- This is the front block of a planetary gearbox: it bolts to the machine and holds the output shaft's front bearing.
- z = 0 is the joint with the steel ring gear body, which has a 52 H6 register, 3 mm deep. A 50 x 1 O-ring seals the joint.
- Machine plate at z = 12: 50 H7 bore, four M5 threads on a 70 mm circle at 45°. Screws enter from the gearbox side; heads 8.5 mm.
- Bearing 17 x 35 x 10, front face at z = 14.8. It carries 706 N across, or 400 N along either way.
- A 46 mm carrier turns up to z = 1.7; planets sweep 49 mm up to z = -2.75.
- Four M4 screws, 59 mm circle, 58.5° and every 90°, heads seated at z = 7.5. Two 4 mm pins at 119° and 299° reach z = 5.5.
- Frame 60 mm square; -10 to 80 °C; light weight matters; 2,000 a year.

Weight points to aluminium, and 6061-T6 square bar already has the 60 mm section. It is sawn, turned on both sides, milled, drilled and anodised.

The bearing goes in from inside, against a 33 mm lip, and a snap ring in a 36 mm groove holds it. Pushed inward with 400 N, the groove wall sees only 7 MPa. The seat is bored 34.98 mm, a press fit. At 80 °C aluminium outgrows the ring by 0.024 mm, so retaining compound is added.

The 47 mm room clears the carrier, and its mouth opens to 50.2 mm for the planets. The spigot is 51.98 mm across, with the O-ring's groove at its root.

Ears 8 mm thick take the machine's screws. Below them, corner grooves leave the heads 2 mm to each wall. Counterbores sink the M4 heads 0.5 mm under the mounting face, so it seats flat. They leave 0.85 mm to the flange's side.

The part in OpenSCAD (millimetres):

```openscad
// Output flange. Origin: the face that lies on the ring gear body.

$fn = 128;
eps = 0.01;

SIDE = 60;
FLANGE_H = 12;
// corner grooves for the heads of the mounting screws
GROOVE_WALL = 18.5;
GROOVE_R = 5;
GROOVE_LIP = 1.5;
FLANGE_CORNER_D = 80;
FLANGE_EAR = 8;
EDGE = 0.3;
LEAD = 0.5;
ROOT = 0.4;  // radius in turned inside corners
TIGHT = 0.02;
DRILL_POINT = 140;
PILOT_D = 50;
PILOT_H = 4;
// groove in the mounting face at the pilot's foot
PILOT_RELIEF_W = 1;
PILOT_RELIEF = 0.3;
MOUNT_CIRCLE = 70;
MOUNT_HOLE = 5.5;
M4_CLEAR = 4.5;
SCREW_CIRCLE = 59;
SCREW_ANGLE = 45 + 13.5;
COUNTERBORE_D = 8;
COUNTERBORE_DEPTH = 4.5;
DOWEL_D = 4;
// on the screws' circle; the depth of their holes
DOWEL_ANGLE = 119;
DOWEL_DEPTH = 6;
// 6003-2RS
FRONT_OD = 35;
FRONT_W = 10;
FLANGE_GROOVE = 36;
FLANGE_CLIP_T = 1.2;
CLIP_PLAY = 0.1;  // a groove is so much wider than its ring
ORING_GROOVE_D = 50.4;
ORING_GROOVE_W = 1.3;
REGISTER_D = 52;
SPIGOT_H = 2.9;
SPIGOT_PLAY = 0.02;
// the chamfered mouth round the front bearing
FLANGE_LIP_D = 33;
FLANGE_LIP = 1.2;
FLANGE_MOUTH = 0.7;
// the room's wide chamfer clears the planets
FLANGE_ROOM_D = 47;
FLANGE_ROOM_LEAD = 1.6;
FLANGE_CLIP_EDGE = 1.2;
FRONT_SEAT_D = FRONT_OD - TIGHT;
SPIGOT_D = REGISTER_D - SPIGOT_PLAY;
FLANGE_TOP = FLANGE_H + PILOT_H;
FLANGE_SEAT = FLANGE_TOP - FLANGE_LIP;
FLANGE_ROOF = FLANGE_SEAT - FRONT_W - FLANGE_CLIP_T - CLIP_PLAY - FLANGE_CLIP_EDGE;
FLANGE_CLIP_GROOVE = [FLANGE_ROOF + FLANGE_CLIP_EDGE, FLANGE_SEAT - FRONT_W];

function polar(radius, angle) = [radius * cos(angle), radius * sin(angle), 0];

function point_depth(d, angle = DRILL_POINT) = d / 2 / tan(angle / 2);

SCREW_PLACES = [for (k = [0:3]) polar(SCREW_CIRCLE / 2, SCREW_ANGLE + 90 * k)];
DOWEL_PLACES = [for (k = [0:1]) polar(SCREW_CIRCLE / 2, DOWEL_ANGLE + 180 * k)];
MOUNT_PLACES = [for (k = [0:3]) polar(MOUNT_CIRCLE / 2, 45 + 90 * k)];

// A solid turned from an outline through [diameter, z] corners.
module turned(corners) {
    rotate_extrude()
        polygon([for (c = corners) [c[0] / 2, c[1]]]);
}

// The four corners of a groove in a turned outline.
function ring_groove(d, floor_d, span) =
    [[d, span[0]], [floor_d, span[0]], [floor_d, span[1]], [d, span[1]]];

// The flange's section below its ears: a square with a groove in each corner.
module grooved_square() {
    offset(r = GROOVE_LIP) offset(delta = -GROOVE_LIP)
        difference() {
            square(SIDE, center = true);
            for (x = [-1, 1], y = [-1, 1])
                translate([x, y] * (GROOVE_WALL + SIDE / 4))
                    offset(r = GROOVE_R)
                        square(SIDE / 2 - 2 * GROOVE_R, center = true);
        }
}

// A spigot that stands on the joint face, with the O-ring's groove at its root.
module spigot() {
    turned([
        [0, -SPIGOT_H],
        [SPIGOT_D - 2 * EDGE, -SPIGOT_H],
        [SPIGOT_D, -SPIGOT_H + EDGE],
        [SPIGOT_D, -ORING_GROOVE_W],
        [ORING_GROOVE_D, -ORING_GROOVE_W],
        [ORING_GROOVE_D, eps],
        [0, eps]
    ]);
}

module pilot() {
    foot = FLANGE_H - PILOT_RELIEF - eps;
    turned([
        [0, foot],
        [PILOT_D, foot],
        [PILOT_D, FLANGE_TOP - LEAD],
        [PILOT_D - 2 * LEAD, FLANGE_TOP],
        [0, FLANGE_TOP]
    ]);
}

module body() {
    difference() {
        union() {
            linear_extrude(FLANGE_H - FLANGE_EAR)
                grooved_square();
            translate([0, 0, FLANGE_H - FLANGE_EAR])
                linear_extrude(FLANGE_EAR)
                    intersection() {
                        square(SIDE, center = true);
                        circle(d = FLANGE_CORNER_D);
                    }
        }
        translate([0, 0, FLANGE_H - PILOT_RELIEF])
            cylinder(h = PILOT_RELIEF + eps, r = PILOT_D / 2 + PILOT_RELIEF_W);
    }
    // pilot in its relief, and the spigot
    pilot();
    spigot();
}

// room for the carrier, and the seat of the front bearing between snap ring and shoulder
module bore() {
    turned([
        [0, -SPIGOT_H - eps],
        [FLANGE_ROOM_D + 2 * FLANGE_ROOM_LEAD, -SPIGOT_H - eps],
        [FLANGE_ROOM_D + 2 * FLANGE_ROOM_LEAD, -SPIGOT_H],
        [FLANGE_ROOM_D, FLANGE_ROOM_LEAD - SPIGOT_H],
        for (a = [0:10:90])
            [FLANGE_ROOM_D - 2 * ROOT * (1 - cos(a)), FLANGE_ROOF - ROOT * (1 - sin(a))],
        [FRONT_SEAT_D + 2 * EDGE, FLANGE_ROOF],
        [FRONT_SEAT_D, FLANGE_ROOF + EDGE],
        each ring_groove(FRONT_SEAT_D, FLANGE_GROOVE, FLANGE_CLIP_GROOVE),
        [FRONT_SEAT_D, FLANGE_SEAT],
        [FLANGE_LIP_D, FLANGE_SEAT],
        [FLANGE_LIP_D, FLANGE_TOP - FLANGE_MOUTH],
        [FLANGE_LIP_D + 2 * FLANGE_MOUTH, FLANGE_TOP],
        [FLANGE_LIP_D + 2 * FLANGE_MOUTH, FLANGE_TOP + eps],
        [0, FLANGE_TOP + eps]
    ]);
}

module mount_hole() {
    turned([
        [0, -eps],
        [MOUNT_HOLE, -eps],
        [MOUNT_HOLE, FLANGE_H - EDGE / 2],
        [MOUNT_HOLE + EDGE, FLANGE_H],
        [MOUNT_HOLE + EDGE, FLANGE_H + eps],
        [0, FLANGE_H + eps]
    ]);
}

module screw_hole() {
    translate([0, 0, -eps])
        cylinder(h = FLANGE_H + 2 * eps, d = M4_CLEAR);
    translate([0, 0, FLANGE_H - COUNTERBORE_DEPTH])
        cylinder(h = COUNTERBORE_DEPTH + eps, d = COUNTERBORE_D);
}

// A blind hole for a spring pin, drilled from the joint face.
module dowel_hole() {
    turned([
        [0, -eps],
        [DOWEL_D + 2 * EDGE, -eps],
        [DOWEL_D + 2 * EDGE, 0],
        [DOWEL_D, EDGE],
        [DOWEL_D, DOWEL_DEPTH],
        [0, DOWEL_DEPTH + point_depth(DOWEL_D)]
    ]);
}

difference() {
    body();
    bore();
    for (p = MOUNT_PLACES) translate(p) mount_hole();
    for (p = SCREW_PLACES) translate(p) screw_hole();
    for (p = DOWEL_PLACES) translate(p) dowel_hole();
}
```
